On the roof of a racing quadcopter's nose, this piece supports the rear pivot of a tilting camera holder and ties down the nose cage; 500 a year, for use up to 60 °C. Taking the frame's centre and the roof's upper face as datum (y to the rear), four M3 screws with 9 mm washers clamp it at (±30.0, −29.3) and (±20.9, −23.2) with 500 N each, and a knurled standoff, 5 mm across and 20 mm long, crosses at y −33.5, z 9 between cage plates whose inner faces are at x ±10. The holder's lugs are 13.5 mm apart inside, and their M3 bolt must move in a straight line from (−22.3, 8.8) to (−31.7, 20.0) in y and z, be stopped at both ends and be clamped anywhere between against 62 N.

Creep is the danger here, because the screws that hold the piece also clamp the arms below it. On a plain pad a washer would spread 500 N over 54 mm², which is 9 MPa. The pad is 2.6 mm thick and printed solid, in PETG, which softens only near 80 °C. At 60 °C it still creeps under that pressure, and 500 N stretches a screw by only 500 × 23 / (5.03 × 205,000) = 0.011 mm, as much as the 2.4 mm under its washer would lose by creeping 0.5%. So the print can't be trusted to keep the arms clamped in the heat, and four steel sleeves, 6 mm across and 3.4 mm in the bore, carry the washers straight onto the roof. They are 2.5 mm long, 0.1 mm more than the print under a washer, so that the steel takes the load even where the pad prints a little thick. On the roof's phenolic laminate they press with 30 MPa, about an eighth of what crushes it. They are pressed into holes reamed to 5.95 mm, flush with the underside, and their grip holds the pad; should it slacken in the heat, the pad can lift by about 0.1 mm before the washers' rims stop it. Seats 0.2 mm deep place the washers.

A riser 13.3 mm wide stands on the pad between the lugs, so the bolt closes 0.2 mm of play and squeezes it from both sides. At a friction of 0.2, 155 N of clamp holds the 62 N. The slot is 3.4 mm wide and climbs at 50 degrees; its ends are the stops.

The riser's foot goes round the standoff, whose bore lies along the layers. It is reamed to 4.95 mm, because a tighter one could split them. The piece prints on its flat underside without supports.

The part in FreeCAD (millimetres):

```python
"""Bridge. Lies on the top plate's nose under the four front root screws. Its riser holds the cage by the upper standoff, and carries the holder's rear lugs."""

import FreeCAD as App
import Part
from FreeCAD import Vector
from math import acos, atan2, cos, degrees, hypot, radians, sin

ARM_T = 5
SPACER_T = 5
BOTTOM_T = 3
TOP_T = 2
BAY_H = ARM_T + 2 * SPACER_T  # each root stack is one arm and two spacers
TOP_Z = BOTTOM_T + BAY_H
DECK_Z = TOP_Z + TOP_T
M3 = 3
M3_PRINTED_HOLE = 3.4
WASHER_D = 9
STANDOFF_SEAT = 4.95  # a bore that is reamed after printing, and that the knurl bites into
LEAD_IN = 0.3  # chamfer on the mouths and edges that meet in assembly
KEY_PLAY = 0.3  # wherever a slot takes a sheet, whose thickness strays by 0.2
WHEELBASE, DIAGONAL_ANGLE = 225, 37.5
MOTOR_X = WHEELBASE / 2 * cos(radians(DIAGONAL_ANGLE))
MOTOR_Y = WHEELBASE / 2 * sin(radians(DIAGONAL_ANGLE))
FRONT_SWEEP, REAR_SWEEP = 33.5, 34
ROOT_OUTER = 71
ROOT_PITCH = 11
ROOT_HOLES = (-ROOT_OUTER, -ROOT_OUTER - ROOT_PITCH)
CAGE_W = 20  # a stock standoff; takes a 19 mm flight camera
UPPER_POST = (-33.5, 29)
LINK_FOOT = (-53.8, 35)
FRONT_EAR = [(37.2, -28.5, 5), (31.6, -36.9, 5)]
TONGUE_X, TONGUE_Y, SHOULDER_Y = CAGE_W / 2 - KEY_PLAY, -33, -27  # tongue between the side plates
TOP_NOSE = [(16.5, SHOULDER_Y, 5), (TONGUE_X, SHOULDER_Y, 1.2), (TONGUE_X, TONGUE_Y, 1)]
PRINT_PLAY, BED_CHAMFER = 0.4, 0.4  # across a print that lies between two plates, and on its edges at the bed
BRIDGE_T, BRIDGE_BACK = 2.6, (23.8, -16.5, 3)
WASHER_SINK = 0.2  # a shallow seat places each washer
ROOT_SLEEVE_SEAT = 5.95  # reamed for steel sleeves, 6 across and 2.5 long, that carry the washers on the roof, since the print creeps
LINK_W = CAGE_W - PRINT_PLAY
RISER_W, RISER_FOOT_R, RISER_R = 13.3, 4, 3.4  # the bridge rises round the upper standoff and on between the holder's rear lugs
RISER_FRONT, RISER_EDGE = UPPER_POST[0] - RISER_FOOT_R, 0.7  # its chamfer leads the lugs on
SLOT_ANGLE = 50  # the pivot bolt slides in the riser's slot, which climbs forward at this angle
FRONT_LINK_L = 17.5
LUG_PITCH = 31.5
TILT, FRONT_LEAN = 34, -1  # as set: the camera's angle above level, and the front link's lean forward
TILT_RANGE = (20, 43)  # at the ends of the riser's slot


def mirrored(corners):
    """The other half of an outline, running back."""
    return [(-x, y, r) for x, y, r in reversed(corners)]


def ring(turns):
    """A face round turns, each a single point or an arc's start, middle and end, joined by straight lines."""
    edges = []
    for turn, following in zip(turns, turns[1:] + turns[:1]):
        if len(turn) == 3:
            edges.append(Part.Arc(*turn).toShape())
        edges.append(Part.makeLine(turn[-1], following[0]))
    return Part.Face(Part.Wire(edges))


def outline(corners):
    """A face through corners (x, y, radius)."""
    turns = []
    for before, (x, y, r), after in zip(corners[-1:] + corners[:-1], corners, corners[1:] + corners[:1]):
        corner = Vector(x, y, 0)
        back = (Vector(before[0], before[1], 0) - corner).normalize()
        on = (Vector(after[0], after[1], 0) - corner).normalize()
        half_angle = back.getAngle(on) / 2
        reach = r * cos(half_angle) / sin(half_angle)
        inward = (back + on).normalize()
        turns.append([corner + back * reach, corner + inward * (r / sin(half_angle) - r), corner + on * reach])
    return ring(turns)


def bend(end, first, last):
    """An arc on the riser's side, round an end (y, z, radius) from one angle to another."""
    y, z, r = end
    return [Vector(-RISER_W / 2, y + r * cos(radians(a)), z + r * sin(radians(a))) for a in (first, (first + last) / 2, last)]


def flank_angle(start, end):
    """Where the straight flank on the right of the way between two round ends, each (y, z, radius), touches both."""
    dy, dz = end[0] - start[0], end[1] - start[1]
    return degrees(atan2(dz, dy) - acos((start[2] - end[2]) / hypot(dy, dz))) % 360


def motor_place(side, end):
    """A motor's axis with x along its arm; side is 1 or -1 in x, end is -1 at the front and 1 at the rear."""
    sweep = end * (REAR_SWEEP if end > 0 else FRONT_SWEEP)
    return App.Placement(Vector(side * MOTOR_X, end * MOTOR_Y, 0), App.Rotation(Vector(0, 0, 1), sweep if side > 0 else 180 - sweep))


def root_points(end):
    return [motor_place(side, end).multVec(Vector(along, 0, 0)) for side in (1, -1) for along in ROOT_HOLES]


def ahead(point, length, angle):
    """From a point (y, z) along a line that leans forward from upright by that angle."""
    return (point[0] - length * sin(radians(angle)), point[1] + length * cos(radians(angle)))


def link_lean(tilt):
    """The front link's lean that keeps the pivot bolt on the slot's middle line."""
    off_foot = FRONT_LINK_L * cos(radians(FRONT_LEAN + SLOT_ANGLE)) + LUG_PITCH * sin(radians(SLOT_ANGLE - TILT))
    return degrees(acos((off_foot - LUG_PITCH * sin(radians(SLOT_ANGLE - tilt))) / FRONT_LINK_L)) - SLOT_ANGLE


def bolt_at(tilt):
    return ahead(ahead(LINK_FOOT, FRONT_LINK_L, link_lean(tilt)), -LUG_PITCH, 90 - tilt)


SLOT_TOP, SLOT_BOTTOM = (ahead(bolt_at(tilt), way * (M3_PRINTED_HOLE - M3) / 2, 90 - SLOT_ANGLE) for tilt, way in zip(TILT_RANGE, (-1, 1)))


def standoff_seat(length):
    """The bore of a print that a standoff is pressed into: along x about the origin, with a lead-in at both mouths."""
    r, end = STANDOFF_SEAT / 2, length / 2
    along = Vector(1, 0, 0)
    bore = Part.makeCylinder(r, length - 2 * LEAD_IN, Vector(LEAD_IN - end, 0, 0), along)
    return bore.multiFuse([
        Part.makeCone(r + LEAD_IN, r, LEAD_IN, Vector(-end, 0, 0), along),
        Part.makeCone(r, r + LEAD_IN, LEAD_IN, Vector(end - LEAD_IN, 0, 0), along),
    ])


def bridge_riser():
    """Stands in the bridge's pad, with the upper standoff's seat and the pivot bolt's slot."""
    post, top, bottom = [(y, z - DECK_Z) for y, z in (UPPER_POST, SLOT_TOP, SLOT_BOTTOM)]
    front, back, base = RISER_FRONT, bottom[0] + RISER_R, BRIDGE_T / 2
    foot_end, top_end, bottom_end = (*post, RISER_FOOT_R), (*top, RISER_R), (*bottom, RISER_R)
    rear_flank, front_flank = flank_angle(bottom_end, top_end), flank_angle(top_end, foot_end)
    across = Vector(RISER_W, 0, 0)

    riser = ring([
        [Vector(-RISER_W / 2, front, base)],
        [Vector(-RISER_W / 2, back, base)],
        bend(bottom_end, 0, rear_flank),
        bend(top_end, rear_flank, front_flank),
        bend(foot_end, front_flank, 180),
    ]).extrude(across)
    riser = riser.makeChamfer(RISER_EDGE, [e for e in riser.Edges if e.BoundBox.XLength < 0.01])

    slot = ring([
        bend((*top, M3_PRINTED_HOLE / 2), rear_flank, rear_flank + 180),
        bend((*bottom, M3_PRINTED_HOLE / 2), rear_flank + 180, rear_flank + 360),
    ]).extrude(across)
    return riser.cut(slot).cut(standoff_seat(RISER_W).translated(Vector(0, *post)))


half = [BRIDGE_BACK, *FRONT_EAR, TOP_NOSE[0], (LINK_W / 2, SHOULDER_Y, TOP_NOSE[1][2]), (LINK_W / 2, RISER_FRONT, TOP_NOSE[2][2])]
bridge = outline(half + mirrored(half)).extrude(Vector(0, 0, BRIDGE_T))
bridge = bridge.makeChamfer(BED_CHAMFER, [e for e in bridge.Edges if e.BoundBox.ZMax < 0.01])
for point in root_points(-1):
    bridge = bridge.cut(Part.makeCylinder(ROOT_SLEEVE_SEAT / 2, BRIDGE_T, point))
    bridge = bridge.cut(Part.makeCylinder((WASHER_D + PRINT_PLAY) / 2, WASHER_SINK, point + Vector(0, 0, BRIDGE_T - WASHER_SINK)))

result = bridge.fuse(bridge_riser()).removeSplitter()
Part.show(result)
```
